- The inner half of a drone arm's folding joint. The outer half swings down 91° and comes back up to lock.
- Datum: tube axis at the joint; x outboard, z up.
- Inboard: carbon tube, 30 mm outside, ending at x -11, with a 2 mm pin hole in each side at x -27.
- Pivot: across the tube at x 5, z -23.5; a 6 mm pin in two bonded bushes, 8 mm outside and 10 mm long.
- Outer half: a hood 30 mm wide inside, roof at z 17.7, rear edge at x -8. It bears on this part at x 5. Its pivot lugs are also 30 mm apart, with a 1 mm friction washer inside each, lapped to fit and bonded to this part. Between the lugs its underside, at z -17.4 from x 5 to 11, swings round the knuckle and stops on the knuckle's square lower corner at 91°.
- Lock: a sprung 7 mm pin with an 8° taper drops from above at x -3 to z 14.3. It must ride up by itself as the arm closes.
- A 12.5 mm cable sleeve passes through and bends with the fold.
- Load: 177 N of lift, 345 mm outboard of the pivot.
- 120 a year, used outdoors.

Lift makes 177 x 0.345 = 61 N·m about the pivot and pushes the hood onto this part. A thick tongue takes that push: 29.8 mm wide, 35 mm high and 13.2 mm thick. With the push centred on the tube axis, 23.5 mm above the pivot, it is 2.6 kN.

I mill it from 7075-T6, since the tube socket's wall is only about 2 mm. It is then anodised, since bare 7075 corrodes outdoors against a carbon tube. The socket is 30.1 mm in bore and 40 mm deep, slit and drawn shut by an M3 screw. Two M2 screws pin the tube against turning.

The knuckle is 28 mm wide, which leaves 1 mm a side for the washers. The lock hole leans 8°, so the taper wedges on its wall. A 3 mm ramp on the tongue's top edge lifts the pin as the arm closes. The cable bore is 22 mm, flared by 0.8 mm where the sleeve bends over its edge.

The model, in CadQuery:

```python
"""Fold base. The inner half: a socket, the tongue that lift presses on, and the knuckle."""

from math import cos, radians, tan
import cadquery as cq

M3_CLEAR = 3.4
LEAD_IN = 0.4
SOCKET_BORE = 30.1
SOCKET_DEPTH = 40
LUG_L, LUG_W, LUG_H, LUG_FILLET, PINCH_AT = 7, 11, 7.5, 3.2, 4
SLIT_W, SLIT_SAW_D, SLIT_RUN = 1, 40, 8
SLEEVE_D, BAND_D = 34, 35.5
HOOD_BACK = -8
HOOD_FRONT = 11
BASE_SEAT = -11
FOLD_PLAY = 0.2
CABLE_BORE = 22
CABLE_EASE = 0.8
TONGUE_FACE, TONGUE_W, TONGUE_TOP, TONGUE_R, RAMP = 5, 29.8, 17.5, 4, 3
PIVOT_X = 5
PIVOT_Z = -23.5
KNUCKLE_R = 6
BUSH_D = 8
FRICTION_WASHER = (6.2, 11, 1)
BASE_PIN = -27
SLEEVE_PIN_D = 2
BASE_LUG_BACK = 7
LOCK_X = -3
LOCK_D = 7
LOCK_TAPER = 8
LOCK_PLAY = 0.06
LOCK_HOLE_D = 7.2


def turned(*outline):
    """The solid that an outline of (x, radius) gives about X."""
    return cq.Workplane("XY").polyline(outline).close().revolve(360, (0, 0, 0), (1, 0, 0))


def socket(d, length, band_d, lug_back=0):
    """The outside of a tube socket along +X."""
    lug_x = length - lug_back - LUG_L
    lug = (
        cq.Workplane("YZ", origin=(lug_x, 0, 0))
        .circle(band_d / 2)
        .extrude(LUG_L)
        .union(
            cq.Workplane("XY")
            .box(LUG_L, LUG_W, band_d / 2 + LUG_H, centered=(False, True, False))
            .translate((lug_x, 0, -band_d / 2 - LUG_H))
        )
        .edges("|X")
        .filter(lambda e: abs(abs(e.Center().y) - LUG_W / 2) < 0.01 and e.Center().z > -band_d / 2)
        .fillet(LUG_FILLET)
        .edges("|X and <Z")
        .fillet(1)
    )
    return cq.Workplane("YZ").circle(d / 2).extrude(length).union(lug)


def slit_height(bore):
    """Where the saw's centre runs: its rim cuts 4 into the bore."""
    return -(bore / 2 - 4 + SLIT_SAW_D / 2)


def socket_room(bore, depth, length, band_d, lug_back=0):
    """What is cut from that socket: bore, lead-in, slit, and the pinch screw's hole, clear on +Y and tapped on -Y."""
    lug_x = length - lug_back - LUG_L / 2
    r = bore / 2
    room = turned((length - depth, 0), (length - depth, r), (length - LEAD_IN, r), (length, r + LEAD_IN), (length, 0))
    slit = (
        cq.Workplane("XZ")
        .center(length + 5, slit_height(bore))
        .slot2D(2 * (5 + lug_back + SLIT_RUN) + SLIT_SAW_D, SLIT_SAW_D)
        .extrude(SLIT_W / 2, both=True)
    )
    pinch = cq.Workplane("XZ", origin=(lug_x, 0, -band_d / 2 - PINCH_AT))
    tapped = pinch.circle(1.5).extrude(LUG_W / 2, both=True)
    clear = pinch.circle(M3_CLEAR / 2).extrude(-LUG_W / 2)
    return room.union(slit).union(tapped).union(clear)


BASE_FACE = HOOD_BACK - FOLD_PLAY
BASE_L = SOCKET_DEPTH + BASE_FACE - BASE_SEAT
HOOD_INSIDE = TONGUE_W + FOLD_PLAY
KNUCKLE_W = HOOD_INSIDE - 2 * FRICTION_WASHER[2]
LOCK_R, LOCK_SLOPE = (LOCK_D - LOCK_PLAY) / 2, tan(radians(LOCK_TAPER))
LOCK_HOLE_X = LOCK_X + LOCK_R - FOLD_PLAY * LOCK_SLOPE - LOCK_HOLE_D / 2 / cos(radians(LOCK_TAPER))


def cable_way():
    """The bore through a half of the fold, along -X from its face, eased where the leads bend over its edge."""
    r = CABLE_BORE / 2
    return turned((0, 0), (0, r + CABLE_EASE), (-CABLE_EASE, r), (BASE_SEAT - HOOD_FRONT, r), (BASE_SEAT - HOOD_FRONT, 0))


def on_base(shape):
    """Turns a socket to run along -X from the base's face."""
    return shape.rotate((0, 0, 0), (0, 0, 1), 180).translate((BASE_FACE, 0, 0))


top, bottom, nose, heel = PIVOT_Z + KNUCKLE_R, PIVOT_Z - KNUCKLE_R, PIVOT_X + KNUCKLE_R, PIVOT_X - KNUCKLE_R

tongue = (
    cq.Workplane("XY")
    .box(TONGUE_FACE - BASE_FACE, TONGUE_W, TONGUE_TOP - top, centered=(False, True, False))
    .translate((BASE_FACE, 0, top))
    .edges("|X and >Z")
    .fillet(TONGUE_R)
)

knuckle = (
    cq.Workplane("XZ")
    .moveTo(PIVOT_X, top)
    .lineTo(BASE_FACE, top)
    .lineTo(BASE_FACE, bottom + heel - BASE_FACE)
    .lineTo(heel, bottom)
    .lineTo(nose, bottom)
    .lineTo(nose, PIVOT_Z)
    .threePointArc(
        (PIVOT_X + KNUCKLE_R * cos(radians(45)), PIVOT_Z + KNUCKLE_R * cos(radians(45))),
        (PIVOT_X, top),
    )
    .close()
    .extrude(KNUCKLE_W / 2, both=True)
    .cut(cq.Workplane("XZ").center(PIVOT_X, PIVOT_Z).circle(BUSH_D / 2).extrude(KNUCKLE_W, both=True))
)

# the ramp that lifts the lock pin
ramp = (
    cq.Workplane("XZ")
    .polyline([(TONGUE_FACE - RAMP, TONGUE_TOP), (TONGUE_FACE, TONGUE_TOP - RAMP), (TONGUE_FACE, TONGUE_TOP)])
    .close()
    .extrude(TONGUE_W / 2, both=True)
)

lock_hole = (
    cq.Workplane("XY")
    .circle(LOCK_HOLE_D / 2)
    .extrude(10, both=True)
    .rotate((0, 0, 0), (0, 1, 0), LOCK_TAPER)
    .translate((LOCK_HOLE_X, 0, TONGUE_TOP))
)

pin_hole = cq.Workplane("XZ").center(BASE_PIN, 0).circle(SLEEVE_PIN_D / 2).extrude(BAND_D / 2, both=True)

result = (
    tongue.union(knuckle)
    .cut(ramp)
    .union(on_base(socket(SLEEVE_D, BASE_L, BAND_D, BASE_LUG_BACK)))
    .cut(on_base(socket_room(SOCKET_BORE, SOCKET_DEPTH, BASE_L, BAND_D, BASE_LUG_BACK)))
    .cut(cable_way().translate((TONGUE_FACE, 0, 0)))
    .cut(lock_hole)
    .cut(pin_hole)
)
```
